Four upright posts carry the upper body of a service robot, and this part stands them on the chassis. With x rearward from midway between the axles, y from the centre plane and z from the floor, the posts are 30 mm square with an M6 thread in each foot. They stand at x -96 and 152, y ±112, on a surface at z 224.

The chassis walls are 340 apart inside and have M5 holes at x -120, 30 and 185, z 207. A body cover lies on the same surface, held together with a trim ring by M5 screws at x -50 and 110, y ±142. Battery straps below reach z 210. A thick bundle of cables and the cooling air must rise between the posts.

Someone leaning on the robot puts 200 N at 432 mm ahead of the posts' centre. The run is 40 a year.

The lean makes 86 N m. Over the posts' 248 spacing, and with the 200 N shared by four, each front post presses with 224 N and each rear post pulls up with 124 N. The posts stand 58 inboard of the walls, so the sheet has to carry this in bending. I take 3 mm 5052 aluminium, cut and bent into a shallow channel.

Its flanges are 28 deep and lie inside the chassis walls. They stiffen the long edges and bring the side screws within reach. The underside at z 221 clears the straps by 11.

The middle is one window of 295 × 170 with 15 mm corners, for cables and air. It stops 12 short of the posts, so each foot stands on full sheet.

The posts' M6 screws come from below through plain holes. Ten M5 clinch nuts take the wall screws and the trim ring's, since those are turned from the far side.

CAD program (FreeCAD, mm):

```python
"""Deck."""

import FreeCAD as App
import Part
from FreeCAD import Vector

SKIN = 3
SHEET = 2
CLEAR = {3: 3.4, 4: 4.5, 5: 5.5, 6: 6.6}
CLINCH_HOLE = {5: 6.4, 6: 8.7}
BASE_TOP = 227
WALL = 172
DECK_TOP, DECK_T, DECK_FRONT, DECK_REAR = BASE_TOP - SKIN, 3, -150, 215
DECK_WAY = ((-120, 175), 170)
FLANGE_H = 28
POST_X = (-96, 152)
POST_Y = 112
UP = Vector(0, 0, 1)
RIGHT = Vector(0, 1, 0)
SIDES = (-1, 1)


def grid(u, v, middle=(0, 0)):
    return [(middle[0] + a * u / 2, middle[1] + b * v / 2) for a in SIDES for b in SIDES]


def arched(half, low, top, radius):
    """A block as long as the deck, with its two long top edges rounded."""
    block = Part.makeBox(DECK_REAR - DECK_FRONT, 2 * half, top - low, Vector(DECK_FRONT, -half, low))
    edges = [e for e in block.Edges
             if abs(e.CenterOfMass.z - top) < 1e-6 and abs(abs(e.CenterOfMass.y) - half) < 1e-6
             and e.BoundBox.XLength > 1]
    return block.makeFillet(radius, edges)


POSTS = [(x, side * POST_Y) for x in POST_X for side in SIDES]
deck_screws = [(x, DECK_TOP - 17) for x in (-120, 30, 185)]
skirt_screws = grid(160, 284, (30, 0))


def make_deck():
    outer, half, low = 2 * DECK_T, WALL - SHEET, DECK_TOP - FLANGE_H
    deck = arched(half, low, DECK_TOP, outer).cut(
        arched(half - DECK_T, low, DECK_TOP - DECK_T, outer - DECK_T))

    # cable and air way
    (x0, x1), width = DECK_WAY
    bottom = DECK_TOP - DECK_T
    window = Part.makeBox(x1 - x0, width, DECK_T, Vector(x0, -width / 2, bottom))
    corners = [e for e in window.Edges if e.BoundBox.ZLength > 1]
    cutters = [window.makeFillet(15, corners)]

    for x, y in POSTS:
        cutters.append(Part.makeCylinder(CLEAR[6] / 2, DECK_T, Vector(x, y, bottom), UP))
    for x, z in deck_screws:
        cutters.append(Part.makeCylinder(CLINCH_HOLE[5] / 2, 2 * half, Vector(x, -half, z), RIGHT))
    for x, y in skirt_screws:
        cutters.append(Part.makeCylinder(CLINCH_HOLE[5] / 2, DECK_T, Vector(x, y, bottom), UP))
    return deck.cut(cutters).removeSplitter()


result = make_deck()
Part.show(result)
```
